Pupils' hands must be kept off the control board of a classroom robot, while the board stays in view for lessons; the cover for this is needed 1,000 times a year. From the centre of the 71 × 47 mm board's top face, x to the right and y forward, four M3 posts at x = ±32.5, y = ±20.5 carry the cover 8 mm up. Two button stems, 3.5 mm across and 11 mm tall, stand at x = 3.5, y = 6.9 and −9.3, a buzzer at x = −7.5, y = −1, and a slide switch at the right edge at y = −11.4, worked by a finger. Sockets take plugs 9 mm tall from above between y = 16.5 and 21.5 from x = −6 to 19.4, and behind, at the same distances, from x = −15 to 27. The robot's 8 N may rest on the cover.

A board that must stay in view calls for a clear sheet. Cast acrylic, 2 mm thick and laser cut, needs no tool and comes off the machine with clean edges. The outline follows the board, with 3 mm corners.

The plugs stand 1 mm higher than the underside, so the front and rear edges have notches 8 mm deep over the two rows. They stop short of the posts. A notch 6 mm deep and 10 mm long at the right edge lets a finger reach the switch.

The stems pass through 4.5 mm holes, 0.5 mm clear all round, and end 1 mm above the top face: easy to press, hard to knock. A 3 mm hole lets the buzzer's sound out.

Midway between the posts, the weakest section runs through both notches and both button holes, with 22 mm of width left. Under 8 N in mid-span it sees 8 × 65/4 / (22 × 2²/6) = 9 MPa, well within what acrylic bears. The narrowest link from a post to the rest of the cover is the neck between the rear notch and the switch's notch: 2.9 mm, 6.2 mm from the rear right post. If that post took all 8 N, the neck would see 8 × 6.2 / (2.9 × 2²/6) = 26 MPa, still under half of the 70 MPa or so at which cast acrylic breaks.

The part in build123d (millimetres):

```python
"""Upper panel: the cover, with its underside on z = 0, which is 8 above the board's top face; x and y as on the board."""

from build123d import *

M3_CLEAR = 3.3
BOARD_L = 71
BOARD_W = 47
BOARD_R = 3
POST_X, POST_Y = 32.5, 20.5
POSTS = [(x, y) for x in (-POST_X, POST_X) for y in (-POST_Y, POST_Y)]
ACRYLIC = 2
BUTTONS, BUZZER, POWER_SWITCH = [(3.5, 6.9), (3.5, -9.3)], (-7.5, -1), (33.2, -11.4)
FRONT_NOTCH, REAR_NOTCH = (-7, 19.5), (-15.5, 27.5)  # from and to, in the upper panel
BUTTON_HOLE_D, SOUND_HOLE_D = 4.5, 3


def board_outline():
    with BuildSketch() as outline:
        RectangleRounded(BOARD_L, BOARD_W, BOARD_R)
        with Locations(POSTS):
            Circle(M3_CLEAR / 2, mode=Mode.SUBTRACT)
    return outline.sketch


def upper_panel_outline():
    with BuildSketch() as outline:
        add(board_outline())
        for (start, end), edge in ((FRONT_NOTCH, BOARD_W / 2), (REAR_NOTCH, -BOARD_W / 2)):  # for the plugs along the front and rear edges
            with Locations(((start + end) / 2, edge)):
                RectangleRounded(end - start, 16, 1.5, mode=Mode.SUBTRACT)
        with Locations((BOARD_L / 2, POWER_SWITCH[1])):  # room for a finger at the power switch
            RectangleRounded(12, 10, 3, mode=Mode.SUBTRACT)
        with Locations(BUTTONS):
            Circle(BUTTON_HOLE_D / 2, mode=Mode.SUBTRACT)
        with Locations(BUZZER):
            Circle(SOUND_HOLE_D / 2, mode=Mode.SUBTRACT)
    return outline.sketch


outline = upper_panel_outline()
thickness = ACRYLIC

with BuildPart() as piece:
    extrude(outline, thickness, dir=(0, 0, 1))

result = piece.part
```
